When the gantry of our laser cutter comes forward, the pleated covers over its rails fold up into the front cabinet. Each needs a recess that takes it in and keeps its dust away from the electrics below.

Datum: the cover's middle plane, the top of the bed, and the cabinet's front. The cover is 232 wide and stands from 4 to 63 above the bed's top. Its fixed end frame has its front face at 152, with two M4 threads 160 apart, 52 above the bed's top. The cabinet's back, at 390, is open here for the cover to pass. The cabinet's lid closes the recess from above, with its underside at 65. The cabinet's end wall has its inner face 122 to one side.

The only load is the pull of the folds. One is needed at each side, 400 a year, and one shape should serve both.

The recess needs a floor, two sides and a front wall; the lid closes the top and the back stays open. All four come from one blank of 2 mm DC01, laser-cut and folded up, with the corners relieved by 5 mm so that the folds don't collide. It is then welded into the cabinet.

The outside width is 244 mm, so one side lies against the cabinet's end wall. Inside, 240 mm leaves the 232 mm cover 4 mm on each side, and 2 mm below and above it. The sides rise the full 65 mm to the lid; only the relieved front corners are left open by the folding. Unfilled, each leaves a 5 mm square hole in the floor and a slit about 4 mm wide up to the lid, which let metal dust through to the electrics. So once the cabinet is painted, and before the cover goes in, both corners are filled with polyurethane joint sealant, from the floor up to the lid, and smoothed off level with the sheet.

The front wall stands at 150 mm and backs the cover's end frame. Two 4.5 mm holes take its M4 screws from the cabinet's side. The piece is symmetrical, so it fits left and right.

CAD program (build123d, mm):

```python
"""Way pocket. Its origin lies in the cover's middle plane, at the top of the bed, on the front wall's outer face: 150 behind the cabinet's front."""

import itertools
import math
from build123d import *

X, Y, Z = Vector(1, 0, 0), Vector(0, 1, 0), Vector(0, 0, 1)
CLEAR = {3: 3.4, 4: 4.5, 5: 5.5, 6: 6.6, 8: 9, 10: 11}


def grid(xs, ys, zs):
    """Every point with one of these x, y and z."""
    return [Vector(*p) for p in itertools.product(*(v if isinstance(v, (tuple, list)) else (v,) for v in (xs, ys, zs)))]


def about(middle, reach):
    return (middle - reach, middle + reach)


def shifted(points, by):
    return [p + by for p in points]


HALF = 1100
TABLE = 880
SHEET = 2
PLATE = 3
RELIEF = 2 * SHEET + 1  # a flange starts this far from a folded corner
CABINET_D = 390
BED_TOP = 812
WAY_X = (860, 1092)
WAY_BOTTOM = 816
WAY_H = 59
WAY_MID = sum(WAY_X) / 2
POCKET_Y, POCKET_HALF = 150, HALF - SHEET - WAY_MID  # the front way covers fold into pockets under the cabinet's top
WAY_FIXED_SCREWS = grid(about(0, 80), 0, WAY_H - 11)
CABINET_TOP = TABLE - PLATE


def facing(point, way):
    """A place at the point, with its z along way and its y upward."""
    return Location(Plane(point, x_dir=Z.cross(way) if abs(way.Z) < 0.5 else X, z_dir=way))


CUT = Mode.SUBTRACT
WAYS = {"x": X, "y": Y, "z": Z}


def measured_from(datum):
    """Features that follow take the machine's sizes; the piece's own origin lies at datum."""
    return Locations(-Vector(datum))


def square_to(axis, at):
    return {"x": Plane.YZ.offset(at), "y": Plane.XZ.offset(-at), "z": Plane.XY.offset(at)}[axis]


def rounds(points, way, d, length, mode=Mode.ADD):
    """Cylinders that start at the points and run along way."""
    with Locations(*[facing(Vector(p), way) for p in points]):
        Cylinder(d / 2, length, align=(Align.CENTER, Align.CENTER, Align.MIN), mode=mode)


def drill(points, way, d, depth):
    rounds(points, way, d, depth, CUT)


def stretch(sketch, axis, span, mode=Mode.ADD):
    """Extrudes a sketch of the other two coordinates over the span along the axis."""
    with BuildPart() as solid:
        extrude(square_to(axis, span[0]) * sketch, amount=span[1] - span[0], dir=WAYS[axis])
    add(solid.part, mode=mode)


def outline(corners, radii=()):
    """A polygon; radii are (corner, radius) pairs."""
    if sum(a[0] * b[1] - a[1] * b[0] for a, b in zip(corners, [*corners[1:], corners[0]])) < 0:
        corners = corners[::-1]
    with BuildSketch() as sketch:
        add(Face(Wire.make_polygon(corners)))
        for corner, radius in radii:
            fillet(sketch.vertices().sort_by_distance((*corner, 0))[0], radius)
    return sketch.sketch


def folded(axis, span, corners, t=SHEET, radius=None):
    """Bent sheet whose bends run along the axis. The corners follow the face that is outside at the first bend; the inside radius is one thickness."""
    radius, points = radius or t, [Vector(*c) for c in corners]
    ways = [(b - a).normalized() for a, b in zip(points, points[1:])]
    turns = [math.copysign(1, a.cross(b).Z) for a, b in zip(ways, ways[1:])]
    normals = [Z.cross(way) * turns[0] for way in ways]
    mitres = [normals[0], *[(a + b) / (1 + a.dot(b)) for a, b in zip(normals, normals[1:])], normals[-1]]
    other = [((p + m * t).X, (p + m * t).Y) for p, m in zip(points, mitres)]
    radii = [(face[k + 1], radius + t * ((turn == turns[0]) == (face is corners))) for k, turn in enumerate(turns) for face in (corners, other)]
    stretch(outline([*corners, *other[::-1]], radii), axis, span)


x = POCKET_HALF
with BuildPart() as pocket, measured_from((0, POCKET_Y, BED_TOP)):
    folded("y", (POCKET_Y + RELIEF, CABINET_D), [(-x, CABINET_TOP), (-x, BED_TOP), (x, BED_TOP), (x, CABINET_TOP)])
    folded("x", about(0, x - RELIEF), [(POCKET_Y, CABINET_TOP), (POCKET_Y, BED_TOP), (POCKET_Y + 20, BED_TOP)])  # the open corners at its ends are filled with joint sealant after painting
    drill(shifted(WAY_FIXED_SCREWS, Vector(0, POCKET_Y, WAY_BOTTOM)), Y, CLEAR[4], SHEET)

result = pocket.part
```
